Two removable side walls, 600 a year, close the cover around a cutting carriage that straddles a beam. Positions are y (rearward) and z (up) from the machine's datum. The cover's front is at y = -126, its rear wall at y = 88, its top at z = 425 and its lower edge at z = 40. M4 threads wait at (-111, 54), (-111, 224), (-111, 396), (-82, 410), (-48, 215) and (70, 372). The beam passes through below: its front face is at y = -30, and the rack on top of it reaches z = 201. A stepper motor under the cover ends at z = 334 and must lose its heat. Spatter flies up from the plate, and the wall carries no load beyond its own weight.

The neighbours already have the threads, so this wall can be flat: 1.5 mm DC01, laser-cut and powder-coated, with six 4.5 mm holes. Taking out six screws opens the carriage from that side.

The beam sets the outline. Behind y = -40 the sheet ends at z = 205, which leaves 10 mm to the beam's front and 4 mm over the rack. In front of the beam it runs down to z = 40 and shields the lifter. The inner corner has a 3 mm radius.

Warm air gathers above the motor, so I put the vent at z = 357. It is a field of nineteen 5 mm holes: one in the middle, and rings of six and twelve at 14 and 28 mm. Small holes high up let heat out and stop most spatter. The sheet is symmetrical through its thickness, so one part serves both sides.

The model, in OpenSCAD:

```openscad
// Lifter side.

$fn = 96;

SHEET = 1.5;                        // housings and covers
BEND_R = 1.5;
PLATE = 12;                         // truck plates, carriage plate and shelf
BEAM_ROD_Y = -20;
ROLLER_W = 16;
SPACER_L = 14;
CAR_BACK = BEAM_ROD_Y - ROLLER_W / 2 - SPACER_L;
HOOD_Y0 = -126;
HOOD_Y1 = 88;
HOOD_Z0 = 40;
HOOD_Z1 = 425;
HOOD_NOTCH = [-40, 205];
HOOD_SCREWS = [[-111, 54], [-111, 224], [-111, 396], [-82, 410]];
SIDE_PLATE_SCREW = [CAR_BACK - PLATE / 2, 215];
SIDE_BACK_SCREW = [70, 372];
VENT_AT = [-33, 357];
VENT_D = 5;
VENT_PITCH = 14;
CLEAR_M4 = 4.5;

function unit(v) = v / norm(v);

// The arc that rounds a square corner p between its neighbours a and b.
function corner(a, p, b, r) =
    let (u = unit(a - p), v = unit(b - p), steps = $fn / 4)
    [for (i = [0:steps])
        let (t = 90 * i / steps)
        p + r * (u + v) - r * (v * cos(t) + u * sin(t))];

// A closed outline with square corners; radii has one radius for each.
module outline(points, radii) {
    n = len(points);
    polygon([for (i = [0:n - 1])
        each corner(points[(i + n - 1) % n], points[i], points[(i + 1) % n], radii[i])]);
}

module holes(points, d) {
    for (p = points) translate(p) circle(d = d);
}

function ring(at, radius, count) =
    [for (k = [0:count - 1]) at + radius * [sin(360 * k / count), cos(360 * k / count)]];

side_screws = [each HOOD_SCREWS, SIDE_PLATE_SCREW, SIDE_BACK_SCREW];
vents = [VENT_AT, each ring(VENT_AT, VENT_PITCH, 6), each ring(VENT_AT, 2 * VENT_PITCH, 12)];

y = HOOD_NOTCH[0];
z = HOOD_NOTCH[1];
plan = [[HOOD_Y0, HOOD_Z0], [y, HOOD_Z0], [y, z], [HOOD_Y1, z], [HOOD_Y1, HOOD_Z1], [HOOD_Y0, HOOD_Z1]];

rotate([90, 0, 90])
    linear_extrude(SHEET)
        difference() {
            outline(plan, [1, 3, 3, 3, 1, BEND_R + SHEET]);
            holes(side_screws, CLEAR_M4);
            holes(vents, VENT_D);
        }
```
